This is the outer arm of a 160 kg palletizing robot, 200 a year. Measure from the elbow axis; all three pivots lie on one line.

- Elbow, 0: a 68 mm pin, held tight in the arm, between cheeks 148 mm apart.
- Tail, −430 mm: a 42 mm pin, also tight, between cheeks 62 mm apart.
- Wrist, +1,350 mm: the arm straddles a 56 mm wide eye. It holds two 32008 bearings, 68 mm outside, starting 42 mm either side of the middle, with seals and screwed caps.

Lifted at 1 g, the wrist pulls down with 4 kN, and a levelling rod, 240 mm to one side of the arm's middle, adds up to 10 kN along the arm. The tail link balances this. The arm points from 18° above level to 118° below.

Four leads of 6 to 12 mm run from elbow to wrist. They arrive on one side of the arm and leave on the other, and must be clamped on the way. When the arm hangs, the wrist motor's 80 mm wide end comes against its top near 1,128 mm. Flour dust everywhere.

Every kilogram here loads the drives behind it, so the arm is a hollow box. The leads cross from side to side inside it, then run on along its outside. Ductile iron cast in sand gives box, eyes and fork in one piece, at a volume that pays for a pattern but not for a die.

The box is deepest around the elbow, about 180 x 132 mm with 12 mm walls, and tapers to the wrist. Its weakest place is a cored window underneath. There, 4 kN × 1.24 m over about 215,000 mm³ gives 23 MPa at the window's edge. The rod's 10 kN presses along the line of the pivots, 72 mm below the centroid of a section of 5,900 mm², and adds 5 MPa. As the rod lies 240 mm to one side, it also bends the arm sideways with 2.4 kN m. Over about 250,000 mm³, that adds up to 10 MPa at the section's lower corner. The sum, 38 MPa at most, is still low for ductile iron. The tail's end is solid, as it is only about 50 mm thick.

The elbow eye is 140 mm wide. It is relieved in the middle, so the pin grips on two lands. The fork's slot is 62 mm wide, 3 mm clear of the wrist's eye each side.

Round 50 mm openings support the core and later take a plug or a grommet. A covered hand hole gives access to the inner clamp, and an 88 mm wide window clears the wrist motor. Sides have 2° draft, and the pivots' bosses blend in with 8 mm radii.

The part in CadQuery (millimetres):

```python
"""Upper arm."""

import math
import cadquery as cq

UPPER_ARM = 1350
CRANK = 430
FIXTURE = 8.5                              # holes that hold a wide casting on the machine's plate; plugged where they lead inside
DRAFT = 2
LEAD_IN = 1
TIGHT, BLEND = 0.04, 8                     # undersize of P7 bores; radius where a boss meets a cast limb
SEAL_GAP = 2                               # of a lip seal's shoulder to the shaft

# A collared pin, tight in an eye, running in two tapered roller bearings in a fork; widths from the middle.
BEARING, SEAL = (40, 68, 19), (50, 68, 7)  # 32008 X; bore, outside, width
LINK_PIN, ELBOW_PIN = 42, 68               # shanks of the pins in the eyes
LINK_EYE, ELBOW_EYE = 28, 70
LINK_GAP = 3
LINK_SEAT = 42                             # where the bearings begin
LINK_FORK = 68
LINK_BOSS = 57                             # radius of the fork's bosses
LINK_SCREWS = (6, 6, 83)                   # count, thread, circle
EYE_R = 56
ELBOW_EYE_R = 66
CORE_HOLE = 50
EYE_RELIEF = (74, 50)      # leaves the elbow's pin two lands
WINDOW_R = 25
COVER = (140, 106)
COVER_PITCH = (116, 82)
COVER_PAD = 4
HAND_HOLE = (110, 76)
UPPER_COVER, CLAMP_BED = (570, 58), 7      # a cable clamp stands on the wall behind the cover
UPPER_ROWS = ((-430, -42, 42, -24, 24, 10), (-310, -42, 106, -25, 25, 10), (-180, -26, 154, -50, 50, 16), (-70, -28, 156, -65, 65, 18),
              (230, -30, 149, -66, 66, 18), (480, -24, 141, -63, 63, 18), (700, -20, 126, -59, 59, 18), (950, -36, 92, -56, 56, 18),
              (1150, -50, 56, -58, 58, 16), (1270, -52, 50, -63, 63, 14), (1350, -48, 48, -63, 63, 14))
UPPER_WALL, UPPER_ROOM, UPPER_SLOT_X = 12, (-285, 1230), 1275
UPPER_CORE_HOLE, CABLE_EXIT, UPPER_WINDOW = (414, 72), (690, 62, 120, 46), (160, 100, 64)
UPPER_PORT, MOTOR_WINDOW = (458, 14), (1128, 70, 88)      # the far side's core hole; a window in the top clears the wrist's encoder: x, length, width
BRACKET_LEGS = (38, 54)
BRACKET_SET = 73
CLAMP, CLAMP_AT = 64, (1047, 30)
PITCH = {6: 1}


def at(x, y, z=0):
    return cq.Location((x, y, z))


def turn(angle):
    return cq.Location((0, 0, 0), (0, 0, 1), angle)


FLIP = cq.Location((0, 0, 0), (1, 0, 0), 180)


def contour(plane, *points):
    """A closed outline on a workplane. A third number is the radius of that corner."""
    outline = plane
    for k, point in enumerate(points):
        here, r = cq.Vector(*point[:2]), point[2] if len(point) > 2 else 0
        back, on = ((cq.Vector(*points[(k + step) % len(points)][:2]) - here).normalized() for step in (-1, 1))
        half = back.getAngle(on) / 2
        leg = r / math.tan(half) if r else 0
        start = here + back * leg
        outline = outline.lineTo(start.x, start.y) if k else outline.moveTo(start.x, start.y)
        if r:
            middle = here + (back + on).normalized() * (r * (1 / math.sin(half) - 1))
            end = here + on * leg
            outline = outline.threePointArc((middle.x, middle.y), (end.x, end.y))
    return outline.close()


def turned(*points):
    """A turned shape about z, from points of radius and height."""
    return contour(cq.Workplane("XZ"), *points).revolve(360, (0, 0, 0), (0, 1, 0)).val()


def row_at(rows, x):
    """The row at x, on curves that pass through the given rows and never overshoot them."""
    rates = [[(v - u) / (b[0] - a[0]) for u, v in zip(a, b)] for a, b in zip(rows, rows[1:])]
    slopes = [rates[0], *([2 * p * q / (p + q) if p * q > 0 else 0 for p, q in zip(a, b)] for a, b in zip(rates, rates[1:])), rates[-1]]
    k = min(max(sum(r[0] <= x for r in rows) - 1, 0), len(rows) - 2)
    h = rows[k + 1][0] - rows[k][0]
    t = (x - rows[k][0]) / h
    return [(1 + 2 * t) * (1 - t) ** 2 * a + t * (1 - t) ** 2 * h * p + t * t * (3 - 2 * t) * b + t * t * (t - 1) * h * q
            for a, b, p, q in zip(rows[k], rows[k + 1], slopes[k], slopes[k + 1])]


def limb(rows, wall=0, span=None):
    """A cast limb through evenly spaced sections, drafted from the parting; with a wall, the room inside."""
    start, end = span or (rows[0][0], rows[-1][0])
    count, lean, wires = 36, math.tan(math.radians(DRAFT)), []
    for k in range(count + 1):
        x, y0, y1, z0, z1, r = row_at(rows, start + (end - start) * k / count)
        y0, y1, z0, z1, r = y0 + wall, y1 - wall, z0 + wall, z1 - wall, max(r - wall, 8)
        widest = min(max(0, z0 + r + 2), z1 - r - 2)
        low, high = (widest - z0) * lean, (z1 - widest) * lean
        section = contour(cq.Workplane("YZ", origin=(x, 0, 0)), (y0 + low, z0, r), (y1 - low, z0, r), (y1, widest),
                          (y1 - high, z1, r), (y0 + high, z1, r), (y0, widest))
        wires.append(section.val())
    return cq.Workplane(obj=cq.Solid.makeLoft(wires))


def boss(r, z0, z1, parting=0, edge=4):
    """A round cast boss about z, widest at the parting."""
    lean, widest = math.tan(math.radians(DRAFT)), min(max(parting, z0), z1)
    middle = [(r, widest)] if z0 < widest < z1 else []
    rim = [(r - abs(z - widest) * lean, z, edge if z != widest else 0) for z in (z0, z1)]
    return turned((0, z0), rim[0], *middle, rim[1], (0, z1))


def bore(d, depth, through=False):
    """A seat below z = 0, with a lead-in at its mouth, and at both if it goes through."""
    r = d / 2
    far = [(r + LEAD_IN, -depth), (r, LEAD_IN - depth)] if through else [(r, -depth)]
    return turned((0, 0), (0, -depth), *far, (r, -LEAD_IN), (r + LEAD_IN, 0))


def cylinder(r, z0, z1):
    return cq.Workplane("XY", origin=(0, 0, z0)).circle(r).extrude(z1 - z0).val()


def tapped(thread, depth):
    r, core, floor = thread / 2, (thread - PITCH[thread]) / 2, -depth - 2.5 * PITCH[thread]
    return turned((0, 1), (r, 1), (r, -depth), (core, -depth), (core, floor), (0, floor - 0.6 * core))


def rounded(length, width, r):
    return cq.Sketch().rect(length, width).vertices().fillet(r)


def cut(body, tool, *places):
    return cq.Workplane(obj=body.val().cut(*[tool.moved(place) for place in places])).clean()


def blend(body, shape, radius=BLEND):
    """Joins a boss to the body and rounds the edges where they meet."""
    old = cq.Compound.makeCompound(body.val().Edges() + shape.Edges())

    def is_new(edge):
        return old.distance(cq.Vertex.makeVertex(*edge.positionAt(0.4).toTuple())) > 1e-3

    return body.union(shape).edges().filter(is_new).fillet(radius)


def cover_face(x, y):
    return at(x, y, row_at(UPPER_ROWS, x)[3] - COVER_PAD) * FLIP


PORT = at(*UPPER_PORT, row_at(UPPER_ROWS, UPPER_PORT[0])[3]) * FLIP
PLUG = at(*UPPER_CORE_HOLE, row_at(UPPER_ROWS, UPPER_CORE_HOLE[0])[4])
CLAMP_PAD = at(*CLAMP_AT, row_at(UPPER_ROWS, CLAMP_AT[0])[4] + 4) * turn(80)
COVER_FACE = cover_face(*UPPER_COVER)
INNER_PAD = at(*UPPER_COVER, row_at(UPPER_ROWS, UPPER_COVER[0])[4] - UPPER_WALL - CLAMP_BED) * FLIP * turn(90)
BRACKET_PAD = cover_face(UPPER_PORT[0] - BRACKET_SET, UPPER_PORT[1]) * turn(180)


def far_pad(face, *size):
    """A drafted pad for the cover or the cable bracket, widening into the wall."""
    return cq.Workplane(cq.Plane(face * FLIP)).placeSketch(rounded(*size)).extrude(3 * COVER_PAD, taper=-DRAFT)


def upper_skin():
    skin = limb(UPPER_ROWS)
    skin = blend(skin, boss(ELBOW_EYE_R, -ELBOW_EYE, ELBOW_EYE))
    skin = blend(skin, boss(EYE_R, -LINK_EYE, LINK_EYE).moved(at(-CRANK, 0)))
    skin = blend(skin, boss(LINK_BOSS, -LINK_FORK, LINK_FORK, edge=3).moved(at(UPPER_ARM, 0) * turn(180)))
    skin = blend(skin, boss(CLAMP / 2 + 4, -12, 0, -12, 2).moved(CLAMP_PAD), BLEND / 2)
    return (
        skin
        .union(far_pad(COVER_FACE, *COVER, 20))
        .union(far_pad(BRACKET_PAD * at(-BRACKET_LEGS[0] / 2, 0), BRACKET_LEGS[0] + 4, CLAMP, 6))
    )


def fork_slot(x0, x1, y0, y1):
    """The gap between the fork's cheeks."""
    return (
        contour(cq.Workplane("XY"), (x0, y0, 20), (x1, y0, 20), (x1, y1, 20), (x0, y1, 20))
        .extrude(LINK_EYE + LINK_GAP, both=True)
        .faces("|Z").edges().fillet(8)
    )


def upper_room():
    cable_exit = (
        cq.Workplane(cq.Plane(at(*CABLE_EXIT[:2]) * turn(-5)))
        .slot2D(*CABLE_EXIT[2:])
        .extrude(ELBOW_EYE)
    )
    mouth = (
        cq.Workplane("XZ", origin=(UPPER_WINDOW[0], row_at(UPPER_ROWS, UPPER_WINDOW[0])[1] - 20, 0))
        .placeSketch(rounded(*UPPER_WINDOW[1:], WINDOW_R))
        .extrude(-70)
    )
    motor_window = (
        cq.Workplane("XZ", origin=(MOTOR_WINDOW[0], 0, 0))
        .placeSketch(rounded(*MOTOR_WINDOW[1:], 12))
        .extrude(-row_at(UPPER_ROWS, MOTOR_WINDOW[0])[2] - 30)
    )
    # the opening under the cover, and the clamp's bed across from it
    hand_hole = (
        cq.Workplane(cq.Plane(COVER_FACE * at(0, 0, 25)))
        .placeSketch(rounded(*HAND_HOLE, 20))
        .extrude(-25 - COVER_PAD - UPPER_WALL - 5)
    )
    clamp_bed = boss(CLAMP / 2 + 4, -2 * CLAMP_BED, 0, -2 * CLAMP_BED, 2).moved(INNER_PAD)
    passage = (
        cq.Workplane("YZ", origin=(UPPER_ROOM[1] - 10, 0, 0))
        .placeSketch(rounded(56, 40, 12))
        .extrude(UPPER_SLOT_X - UPPER_ROOM[1] + 20)
    )
    return (
        limb(UPPER_ROWS, UPPER_WALL, UPPER_ROOM)
        .cut(cylinder(ELBOW_EYE_R - 6, -ELBOW_EYE, ELBOW_EYE))
        .union(cable_exit)
        .union(mouth)
        .union(motor_window)
        .union(hand_hole)
        .cut(clamp_bed)
        .union(passage)
        .union(fork_slot(UPPER_SLOT_X, UPPER_ARM + 100, -100, 100))
    )


def eye_relief():
    r, half = EYE_RELIEF[0] / 2, EYE_RELIEF[1] / 2
    return turned((0, -half), (r - 8, -half), (r, 8 - half), (r, half - 8), (r - 8, half), (0, half))


def fork_seats(body):
    """Each cheek takes its seal, as far as a shoulder, and then its bearing."""
    faces = [at(UPPER_ARM, 0) * side * at(0, 0, LINK_FORK) for side in (at(0, 0), FLIP)]
    seal_seat = LINK_SEAT - SEAL[2] - 1
    count, thread, circle = LINK_SCREWS
    screws = [face * turn(360 * (k + 0.5) / count) * at(circle / 2, 0) for face in faces for k in range(count)]
    body = cut(body, bore(BEARING[1] - TIGHT, LINK_FORK - seal_seat), *faces)
    body = cut(body, cylinder(SEAL[0] / 2 + SEAL_GAP, LINK_EYE - LINK_FORK, 0), *faces)
    return cut(body, tapped(thread, 2.5 * thread), *screws)


arm = upper_skin().cut(upper_room())

# where core prints passed the wall; bored for a cup plug or a grommet
arm = cut(arm, cylinder(CORE_HOLE / 2, -UPPER_WALL - 4, 4), PLUG, PORT)

arm = cut(arm, bore(ELBOW_PIN - TIGHT, 2 * ELBOW_EYE, True), at(0, 0, ELBOW_EYE))
arm = arm.cut(eye_relief())
arm = cut(arm, bore(LINK_PIN - TIGHT, 2 * LINK_EYE, True), at(-CRANK, 0, LINK_EYE))
arm = fork_seats(arm)

fixture_places = []
for x, y in ((-345, 30), (-110, 95), (110, 95), (1190, 5)):
    row = row_at(UPPER_ROWS, x)
    fixture_places += [at(x, y, row[4] + 2), at(x, y, row[3] - 2) * FLIP]
arm = cut(arm, cylinder(FIXTURE / 2, -30, 1), *fixture_places)

clamp_places = [pad * at(x, 0) for pad in (CLAMP_PAD, INNER_PAD) for x in (-25, 25)]
cover_places = [COVER_FACE * at(sx * COVER_PITCH[0] / 2, sy * COVER_PITCH[1] / 2) for sx in (-1, 1) for sy in (-1, 1)]
arm = cut(arm, tapped(6, 10), *clamp_places, *cover_places)

bracket_places = [BRACKET_PAD * at(12 - BRACKET_LEGS[0], y) for y in (-20, 20)]
arm = cut(arm, cylinder(6 / 2, -22, 1), *bracket_places)

result = arm
```
